This contact carries 0.5 A of charging current into a robotic mower and sits exposed in its nose. All distances are from the axis of its fixing screw.
- The screw is 3.5 mm and clamps the contact on a flat plastic shelf.
- A plastic wall stands 14 to 16.5 mm ahead of the screw. Its slit is 10.6 mm wide and 1.2 mm high.
- Beyond the wall, a sprung leaf of the dock, 12 mm wide, slides along the contact's underside and presses up with 4 N. It may be 15 mm off to either side, and touches between 17 and 27 mm from the screw.
- The next contact's centre line is 58 mm away.
- Behind the screw, a cable ends in a 4.8 mm push-on receptacle for 0.8 mm tabs.
- Rain, fertiliser and daily rubbing must not spoil it.
- 60,000 a year.

Everything lies in one plane, so the contact is a flat blank, pierced and cut in a single stroke with no bends. Stainless 301 strip stays clean in rain without a plating that daily rubbing would wear through. The receptacle sets its thickness at 0.8 mm, which also passes the slit.

The front plate is 44 mm wide, so a 12 mm leaf stays within its width up to 16 mm of side error. The neighbour's plate stays 14 mm away. A neck of 10 mm leads through the slit to the 3.9 mm screw hole, and the tail narrows to a 4.8 mm tab.

The weakest section is beside the hole, with 6.1 mm of strip left. There 4 N at 27 mm gives 108 N mm, and 108 / (6.1 × 0.8² / 6) = 166 MPa. Spring-hard strip bears that and stays flat.

The model, in FreeCAD:

```python
"""Charging contact."""

import FreeCAD as App
import Part
from FreeCAD import Vector

WALL = 2.5  # thickness of the plastic wall with the slit
MID = (3.5, 2.7, 3.9, 8)
SOCKET_BACK = -303
CONTACT_T = 0.8
CONTACT_SCREW_X = -289


def punched(corners):
    """A flat outline from right-angled corners with their radii."""
    points = [Vector(x, y, 0) for x, y, _ in corners]
    arcs = []
    for i, (_, _, radius) in enumerate(corners):
        point = points[i]
        back = (points[i - 1] - point).normalize()
        ahead = (points[(i + 1) % len(points)] - point).normalize()
        center = point + (back + ahead) * radius
        middle = center - (back + ahead).normalize() * radius
        arcs.append((point + back * radius, middle, point + ahead * radius))
    edges = []
    for i, (start, middle, end) in enumerate(arcs):
        edges.append(Part.Arc(start, middle, end).toShape())
        edges.append(Part.LineSegment(end, arcs[(i + 1) % len(arcs)][0]).toShape())
    return Part.Face(Part.Wire(edges))


def mirrored(half):
    return [*((x, -y, r) for x, y, r in half), *half[::-1]]


CONTACT_NECK = SOCKET_BACK - WALL - 0.5 - CONTACT_SCREW_X
CONTACT_HALF = [(CONTACT_NECK - 10, 22, 4), (CONTACT_NECK, 22, 1), (CONTACT_NECK, 5, 0.4), (8, 5, 1), (8, 2.4, 0.4), (16, 2.4, 0.8)]  # ends in a 4.8 mm tab

contact = punched(mirrored(CONTACT_HALF)).extrude(Vector(0, 0, CONTACT_T))
contact = contact.cut(Part.makeCylinder(MID[2] / 2, CONTACT_T + 2, Vector(0, 0, -1)))

result = contact
Part.show(result)
```
